A flail mulcher on a manipulator's arm needs a cover over its rotor, whose blade tips sweep a radius of 175 mm at 2,400 rpm and throw stones and wood. Measured from the rotor's axis and the middle of its length, the end plates' inner faces lie 510 mm to each side, and the arm's adapter has a flat foot 220 mm wide, 210 mm up, with six M12 bolts at -300, 10 and 320 mm along and 85 mm to each side. A rubber flap hangs on one long side, 260 mm out, from M8 screws 25 mm up at 155 and 465 mm either side of the middle; a chain curtain hangs on the other, and 12 machines are built a year.

The hood must stop what the blades throw and also carry the mulcher's weight, so it is one sheet without a lengthwise seam: 6 mm S355, laser cut, bent four times and painted.

The section follows the rotor loosely. A flat roof, 260 mm wide, takes the adapter's 220 mm foot clear of the bends. Two slopes lead down to upright sides, 520 mm apart outside, where flap and curtain hang. The roof's inner face is 204 mm from the axis, 29 mm beyond the blade tips, and the sides leave 79 mm, so that cut brush can move round and out.

Tips at 0.175 m run at 44 m/s, and a 0.2 kg stone then brings about 190 J; whether 6 mm takes that without a dent is to be tested.

Length is 1,020 mm, to butt on the end plates. Plain 14 and 9 mm holes take the adapter's and the flap's bolts, with nuts inside.

The part in CadQuery (millimetres):

```python
"""Mulcher hood."""

import cadquery as cq

M8 = 8
M12 = 12
CLEAR = {3: 3.4, 4: 4.5, 6: 7, 8: 9, 10: 11, 12: 14, 14: 16, 16: 18, 20: 22}
SADDLE_BOLTS = [(x, y) for x in (-300, 10, 320) for y in (-85, 85)]
HOOD_HALF = 510
HOOD_T = 6
HOOD_BEND = 14  # inside radius
HOOD_SECTION = [(260, -20), (260, 70), (130, 210)]
HOOD_TOP = HOOD_SECTION[2][1]
FLAP_SCREWS = [(x, 25) for x in (-465, -155, 155, 465)]


def both_sides(points):
    """A half outline, and its mirror image in the second axis."""
    return [*points, *[(-p[0], *p[1:]) for p in reversed(points) if p[0]]]


# bent sheet, open below and at both ends
piece = (
    cq.Workplane("YZ")
    .polyline(both_sides(HOOD_SECTION))
    .close()
    .extrude(HOOD_HALF, both=True)
    .edges("|X and (not <Z)")
    .fillet(HOOD_BEND + HOOD_T)
    .faces("|X or <Z")
    .shell(-HOOD_T)
)

saddle_holes = (
    cq.Workplane("XY", origin=(0, 0, HOOD_TOP))
    .pushPoints(SADDLE_BOLTS)
    .circle(CLEAR[M12] / 2)
    .extrude(-HOOD_T)
)
flap_holes = (
    cq.Workplane("XZ", origin=(0, -HOOD_SECTION[0][0], 0))
    .pushPoints(FLAP_SCREWS)
    .circle(CLEAR[M8] / 2)
    .extrude(-HOOD_T)
)

result = piece.cut(saddle_holes).cut(flap_holes)
```
